- Carries a tiny motor's torque into the first wheel of a servo's gear train.
- Shaft: 0.70 mm steel, with ten ridges 0.04 mm proud from 0.10 to 0.75 mm above the pinion's lower end (the datum). The pinion must grip there by itself.
- Mating wheel: acetal, 36 teeth, module 0.14, pressure angle 22.5°, 5.16 mm over the tips. It occupies 0.95 to 1.80 mm above the datum.
- Centre distance 3.22 mm, varying by ±0.055 from unit to unit. The mesh must never bind, damp air included.
- Reduction 3.6:1.
- Up to 38,700 rpm; 0.34 mN·m at stall.
- The lower end stands 0.25 mm above a fixed deck.
- 300,000 a year.

A 3.6:1 reduction against 36 teeth gives ten. The tooth force is small, 0.34 / 0.70 = 0.5 N, so plain nylon carries it and runs well on acetal. It is injection moulded.

The grip on the shaft is harder than the teeth. The root circle is 1.10 mm and the bore 0.69, which leaves only 0.2 mm of rim, too little to stretch over a knurl. I put a 2.0 mm flange round the knurled length, where the wall is up to 0.65 mm. It is 0.4 high, then tapers to the teeth by 0.75, clear below the wheel. A 0.1 mm lead-in starts the shaft.

The teeth run on to 2.15 mm, past the wheel's upper face. An outward shift of 0.55 module thickens their roots. Backlash of 0.07 mm and 0.09 at the tips keep the mesh free when the centres close by 0.055.

CAD program (build123d, mm):

```python
"""Motor pinion."""

import math
from collections import namedtuple
from build123d import *

PIN_PRESS = 0.01
LEAD_IN = 0.15
MAIN_CENTRES = 4.4
FIRST_CENTRES, MOTOR_CENTRES = 4.1, 3.22  # gear 1 to the centre pin, and to the motor
TIP_CLEARANCE = 0.09  # with the backlash, it keeps each mesh free at the closest centres and with damp nylon
Mesh = namedtuple("Mesh", "module pressure_angle pinion wheel pinion_tip wheel_tip centres shift backlash relief", defaults=[0])
MESHES = [
    Mesh(0.14, 22.5, 10, 36, 1.76, 5.16, MOTOR_CENTRES, 0.55, 0.07),
    Mesh(0.2, 20, 9, 32, 2.3, 6.6, FIRST_CENTRES, 0.4, 0.07, relief=0.02),
    Mesh(0.2, 20, 10, 34, 2.5, 6.95, MAIN_CENTRES, 0.35, 0.08, relief=0.03),
    Mesh(0.24, 25, 9, 27, 2.83, 6.85, MAIN_CENTRES, 0.7, 0.08),
    Mesh(0.3, 25, 8, 21, 3.15, 6.75, MAIN_CENTRES, 0.4, 0.08, relief=0.01),
]
PINION_FACES = (0.25, 2.4)
FLANGE_D, FLANGE_RIM, FLANGE_H, PINION_LEAD_IN = 2, 0.4, 0.75, 0.1
MOTOR_SHAFT_D = 0.7
UP = (Align.CENTER, Align.CENTER, Align.MIN)


def polar(radius, degrees, centre=(0, 0)):
    return (centre[0] + radius * math.cos(math.radians(degrees)), centre[1] + radius * math.sin(math.radians(degrees)))


def involute(angle):
    return math.tan(angle) - angle


def toothed(mesh, teeth, shift, tip_d, root_d, root_round=0):
    """Outline of an involute spur gear with a tooth on +x and fully round roots."""
    module, backlash, alpha, pitch = mesh.module, mesh.backlash, math.radians(mesh.pressure_angle), 360 / teeth
    base, root, tip = module * teeth / 2 * math.cos(alpha), root_d / 2, tip_d / 2
    at_base = (math.pi / 2 + 2 * shift * math.tan(alpha) - backlash / 2 / module) / teeth + involute(alpha)
    start = max(base, root + root_round * module)
    flank = [(r, math.degrees(at_base - involute(math.acos(base / r)))) for r in (start + (tip - start) * (k / 4) ** 1.5 for k in range(5))]
    foot, land = flank[0][1], flank[-1][1]
    with BuildSketch(mode=Mode.PRIVATE) as outline:
        with BuildLine():
            for middle in (k * pitch for k in range(teeth)):
                for side in (-1, 1):
                    Spline([polar(r, middle + side * half) for r, half in flank])
                ThreePointArc(polar(tip, middle - land), polar(tip, middle), polar(tip, middle + land))
                ThreePointArc(polar(start, middle + foot), polar(root, middle + pitch / 2), polar(start, middle + pitch - foot))
        make_face()
    return outline.sketch


def root_against(mesh, mate_tip):
    return 2 * (mesh.centres - TIP_CLEARANCE) - mate_tip


def pinion_outline(mesh):
    return toothed(mesh, mesh.pinion, mesh.shift, mesh.pinion_tip, root_against(mesh, mesh.wheel_tip) - 2 * mesh.relief)


def lead_in(at, z, d, into, size=LEAD_IN):
    """Chamfers the mouth of an upright hole in the part that is being built; into is 1 if the hole runs up from z, -1 if down."""
    with Locations(Plane((*at, z), z_dir=(0, 0, into))):
        Cone(d / 2 + size, d / 2, size, align=UP, mode=Mode.SUBTRACT)


with BuildPart() as pinion:
    extrude(pinion_outline(MESHES[0]), PINION_FACES[1] - PINION_FACES[0], dir=(0, 0, 1))
    Cylinder(FLANGE_D / 2, FLANGE_RIM, align=UP)
    with Locations((0, 0, FLANGE_RIM)):
        Cone(FLANGE_D / 2, MESHES[0].pinion_tip / 2 + 0.02, FLANGE_H - FLANGE_RIM, align=UP)
    Hole((MOTOR_SHAFT_D - PIN_PRESS) / 2)
    lead_in((0, 0), 0, MOTOR_SHAFT_D - PIN_PRESS, 1, PINION_LEAD_IN)

result = pinion.part
```
